Design a disposable 200 µL pipette tip, stored hanging in a rack; 50 million a year.

- Pipette cone: 4.75 mm diameter at its end, growing 0.07 mm per mm, seated 7 mm into the tip. Mounting takes at most 25 N and seals; ejection takes at most 20 N.
- Collar, for the ejector: 6.4 to 7.4 mm outside, 8 to 11 mm high.
- Rack hole: 5.8 mm at its throat, 4 mm long below it, with a 45° lead-in above that opens to 6.8 mm. Holes are 9 mm apart. The tip hangs by its weight, upright, and takes the mounting force there.
- Measured from the throat, the rack's floor is 43.3 mm below and the closed cover's roof 14.9 mm above. The point stays 2 mm off the floor.
- 200 µL stands at least 5 mm below the pipette; 10, 50 and 100 µL can be judged by eye.
- Watery samples; steam at 121 °C.

Fifty million a year in contact with samples means medical PP from a many-cavity injection mould.

A socket that gripped along all 7 mm would need far more than 25 N. Only a band 0.5 mm wide, 4 mm down, touches the cone and stretches by 0.04 mm. The bore beside it is relieved by up to 0.1 mm. I estimate 21 N on and 15 N off, to be tested. A flared mouth guides the cone in, and a 7.4 mm flange takes the ejector.

The collar's 45 degree shoulder seats in the lead-in and centres the tip. A 5.6 mm spigot, 4 mm long, keeps it upright.

At 51 mm long, the point hangs 3.2 mm off the floor. The bore narrows to 0.5 mm, and 200 µL stands about 7 mm below the pipette. Outside steps of 0.05 mm mark the three volumes. The cone's wall is 0.25 to 0.3 mm, thinning to 0.2 mm at the point so that drops break off.

The part in FreeCAD (millimetres):

```python
"""Tip, point down. Heights count from the foot of the collar's shoulder, which hangs 0.1 mm below the throat of the rack hole."""

from math import pi, radians, tan
import FreeCAD as App
import Part
from FreeCAD import Vector

FINE_DRAFT = 0.5  # on the spigot and the collar
FINE_LEAN = tan(radians(FINE_DRAFT))
TIP_L = 51
COLLAR_D, COLLAR_H = 6.6, 11  # a plain ring, so that it stretches evenly round the seal
SOCKET_D, SOCKET_TAPER, SOCKET_L = 5.2, 0.07, 10  # the taper on which the sealing band lies
BAND_DEPTH, BAND_H, BAND_RAMP = 4, 0.5, 0.4  # sealing band; it strips off the core
RELIEF = 0.1  # above and below the band, so that the band alone presses on the cone
GUIDE_RELIEF = 0.03  # the mouth just clears the seated cone and steadies it
FLARE, FLARE_H = 0.5, 0.6  # lead-in of the mouth
FLANGE_D, FLANGE_H, FLANGE_BLEND = 7.4, 0.6, 0.8  # takes the pipette's ejector
SPIGOT_D, SPIGOT_Z = 5.6, -4  # keeps the tip upright in its hole
CONE_Z, OPENING_D = -6, 0.5
CONE_T = 0.25
END_T, END_L = 0.2, 1.5
MARKS_UL, MARK_STEP = (10, 50, 100), 0.05  # volume marks: steps on the cone
POINT_Z = COLLAR_H - TIP_L


def socket(depth, relief=0):
    """The point (r, z) of the tip's bore that far under its mouth."""
    return (SOCKET_D - SOCKET_TAPER * depth) / 2 + relief, COLLAR_H - depth


opening_r, (cone_r, _) = OPENING_D / 2, socket(COLLAR_H - CONE_Z)
slope = (cone_r - opening_r) / (CONE_Z - POINT_Z)
flange_z = COLLAR_H - FLANGE_H
blend_z = flange_z - FLANGE_BLEND
shoulder_r = COLLAR_D / 2 - blend_z * FINE_LEAN
band = [socket(BAND_DEPTH + BAND_H + BAND_RAMP, RELIEF), socket(BAND_DEPTH + BAND_H),
        socket(BAND_DEPTH), socket(BAND_DEPTH - BAND_RAMP, RELIEF)]
bore = [(opening_r, POINT_Z), (cone_r, CONE_Z), socket(SOCKET_L), *band, socket(FLARE_H, GUIDE_RELIEF), socket(0, FLARE)]
cone = [(opening_r + END_T, POINT_Z), (opening_r + END_L * slope + CONE_T, POINT_Z + END_L)]
for volume in MARKS_UL:  # each step lies at the level of that much liquid
    r = (opening_r**3 + 3 * slope * volume / pi) ** (1 / 3)
    z = POINT_Z + (r - opening_r) / slope
    cone += [(r + CONE_T, z), (r + CONE_T + MARK_STEP, z)]
spigot = [(cone_r + CONE_T + MARK_STEP, CONE_Z), (SPIGOT_D / 2 + SPIGOT_Z * FINE_LEAN, SPIGOT_Z), (SPIGOT_D / 2, 0)]
collar = [(shoulder_r, shoulder_r - SPIGOT_D / 2), (COLLAR_D / 2, blend_z), (FLANGE_D / 2, flange_z), (FLANGE_D / 2, COLLAR_H)]
points = [Vector(r, 0, z) for r, z in [*cone, *spigot, *collar, *reversed(bore)]]
profile = Part.Face(Part.makePolygon(points + points[:1]))
tip = profile.revolve(Vector(0, 0, 0), Vector(0, 0, 1), 360)

result = tip
Part.show(result)
```
